This wall closes a driverless pallet truck's chassis towards its lifting fork frame and carries electrical gear and a tiller bearer on M8 screws, 108 x 40 mm apart and centred 725 mm up. Measured from the centreline at floor level, it joins side plates with inner faces at ±372 mm, from 75 to 726 mm up; above them a hood's inside lies at ±377 mm and 794 mm up, rising to 826 mm within ±127 mm. Moving parts pass through it: a lift cylinder with its lugs (±37 mm, 145 to 630 mm up), cranks 56 mm wide at ±200 mm (63 to 175 mm up), and link lugs on each side (281 to 342 mm out, 360 to 550 mm up). A 76 x 30 mm bundle of leads, 170 mm to the far side, travels between 640 and 760 mm up. M6 screws hold a heat plate (156 x 318 mm apart, centred 182 mm to the near side and 532 mm up), three contactors (two screws each, 70 mm apart across; centred 135 mm to the far side at 405 and 462 mm up, and 228 mm at 430 mm up) and three fuses (two screws each, 100 mm apart in height; centred 560 mm up, 85, 135 and 228 mm to the far side). Pairs of M5 screws hold a sensor hub (130 mm apart in height, centred 300 mm to the far side and 640 mm up), a safety hub (220 mm apart across, centred 195 mm to the near side and 740 mm up) and a filler for the hood's slot (40 mm apart across, centred 800 mm up). We need 200 a year.

Everything here lies in one plane, so a single laser-cut plate of S235 does the job and welds readily to the side plates. At 7.9 mm it is thick enough to take M8 threads directly, so the bearer and the electrical gear need no nuts behind the wall.

The openings follow the moving parts. The cylinder's window is 104 x 508 mm, about 15 mm clear on each side. The cranks dip to 63 mm, below the wall's lower edge, so no sill can stay under them: their slots are 70 mm wide, open at the bottom and end at 190 mm. The link windows are 78 x 208 mm. The leads get a slot of 84 x 156 mm, which covers their 120 mm of travel plus the bundle, with corners rounded to 18 mm for an edge grommet.

The top follows the hood 2 mm inside it, and 6 mm at the flanks, with the same hump in the middle.

CAD program (CadQuery, mm):

```python
"""Rear wall."""

import cadquery as cq

WALL = 7.94
LUG = 12.7
HEAVY = 25.4
SIDES = (-1, 1)  # near, far
HALF = 380
INNER = HALF - WALL
SKIRT_Z = 75
SIDE_TOP = 726
HOOD_TOP = 797
HOOD_WALL = 3.1
HOOD_GAP = 2
HOOD_EDGE_R = 66
HUMP_TOP = 829
HUMP_HALF = 130
HUMP_EDGE_R = 20
HUMP_BLEND = 8
FILLER_SCREW = (20, 800)
PORTAL_HIGH = 50.8
PORTAL_TOP = 750
PORTAL_MID = PORTAL_TOP - PORTAL_HIGH / 2
PORTAL_SCREWS = (108, 40)
LIFT = 120
FORK_Y = 200
LEAD_Y, LEAD_Z, LEAD_SLOT = 170, 760, (76, 30)  # where the leads leave the battery box
WALL_SLOT, WALL_SLOT_R = (LEAD_SLOT[0] + 8, LIFT + LEAD_SLOT[1] + 6), 18  # and where they enter the chassis
SIDE_PLAY = 2.5
LINK_Y = 310
LINK_BUSH = 20
LINK_GAP, LINK_WINDOW_Z = LINK_BUSH + 2 * SIDE_PLAY, (352, 560)
LINK_GRIP = LINK_GAP + 2 * LUG
CRANK_GAP = HEAVY + 2 * SIDE_PLAY
CRANK_GRIP = CRANK_GAP + 2 * LUG
RAM_FOOT_Z = 120
RAM_HEAD_Z = 570
HEAT_PLATE_AT = (-182, 532)
HEAT_PLATE_SCREWS = (156, 318)
GEAR_Y, CONTACTOR_SCREWS, FUSE_Z, FUSE_SCREWS = (135, 228), 70, 560, 100
CONTACTORS_AT = ((GEAR_Y[0], 462), (GEAR_Y[0], 405), (GEAR_Y[1], 430))  # the two main contactors, and the pump's
CONTROL_FUSE_Y, HUB_AT, HUB_SCREWS = 85, (300, 640), 130
SAFETY_HUB_AT, SAFETY_HUB_SCREWS = (-195, 740), 220


def window(width, height, r, *spots):
    """Round-cornered blocks, as thick as the wall, to cut windows with."""
    return cq.Workplane("YZ").pushPoints(spots).rect(width, height).extrude(WALL).edges("|X").fillet(r)


def grid(centre, pitch):
    return [(centre[0] + i * pitch[0] / 2, centre[1] + j * pitch[1] / 2) for i in SIDES for j in SIDES]


def filler_holes():
    return [(s * FILLER_SCREW[0], FILLER_SCREW[1]) for s in SIDES]


under, side = HOOD_WALL + HOOD_GAP, HALF - HOOD_WALL - HOOD_GAP - 4
shoulder, crown, hump = HOOD_TOP - under, HUMP_TOP - under, HUMP_HALF - under
blend_r, edge_r = HUMP_BLEND + under, HUMP_EDGE_R - under + 2

wall = (
    cq.Workplane("YZ")
    .moveTo(-INNER, SKIRT_Z)
    .lineTo(-INNER, SIDE_TOP)
    .lineTo(-side, SIDE_TOP)
    .lineTo(-side, shoulder - HOOD_EDGE_R)
    .radiusArc((-side + HOOD_EDGE_R, shoulder), HOOD_EDGE_R)
    .lineTo(-hump - blend_r, shoulder)
    .radiusArc((-hump, shoulder + blend_r), -blend_r)
    .lineTo(-hump, crown - edge_r)
    .radiusArc((-hump + edge_r, crown), edge_r)
    .lineTo(hump - edge_r, crown)
    .radiusArc((hump, crown - edge_r), edge_r)
    .lineTo(hump, shoulder + blend_r)
    .radiusArc((hump + blend_r, shoulder), -blend_r)
    .lineTo(side - HOOD_EDGE_R, shoulder)
    .radiusArc((side, shoulder - HOOD_EDGE_R), HOOD_EDGE_R)
    .lineTo(side, SIDE_TOP)
    .lineTo(INNER, SIDE_TOP)
    .lineTo(INNER, SKIRT_Z)
    .close()
    .extrude(WALL)
)

# the cylinder goes in and leans through this window
wall = wall.cut(window(104, RAM_HEAD_Z - RAM_FOOT_Z + 58, 10, (0, (RAM_FOOT_Z + RAM_HEAD_Z) / 2 + 46)))
# bell cranks
wall = wall.cut(window(CRANK_GRIP + 14, 230, 8, *[(s * FORK_Y, SKIRT_Z) for s in SIDES]))
# upper links, their lugs and pins
wall = wall.cut(window(LINK_GRIP + 28, LINK_WINDOW_Z[1] - LINK_WINDOW_Z[0], 8,
                       *[(s * (LINK_Y + 3), sum(LINK_WINDOW_Z) / 2) for s in SIDES]))
# the battery's leads
wall = wall.cut(window(*WALL_SLOT, WALL_SLOT_R, (LEAD_Y, LEAD_Z - LIFT / 2)))

screws_8 = grid((0, PORTAL_MID), PORTAL_SCREWS)
screws_6 = [
    *grid(HEAT_PLATE_AT, HEAT_PLATE_SCREWS),
    *[(y + s * CONTACTOR_SCREWS / 2, z) for y, z in CONTACTORS_AT for s in SIDES],
    *[(y, FUSE_Z + s * FUSE_SCREWS / 2) for y in (CONTROL_FUSE_Y, *GEAR_Y) for s in SIDES],
]
screws_5 = [
    *[(HUB_AT[0], HUB_AT[1] + s * HUB_SCREWS / 2) for s in SIDES],
    *filler_holes(),
    *[(SAFETY_HUB_AT[0] + s * SAFETY_HUB_SCREWS / 2, SAFETY_HUB_AT[1]) for s in SIDES],
]
for d, spots in ((8, screws_8), (6, screws_6), (5, screws_5)):
    wall = wall.cut(cq.Workplane("YZ").pushPoints(spots).circle(d / 2).extrude(WALL))

result = wall
```
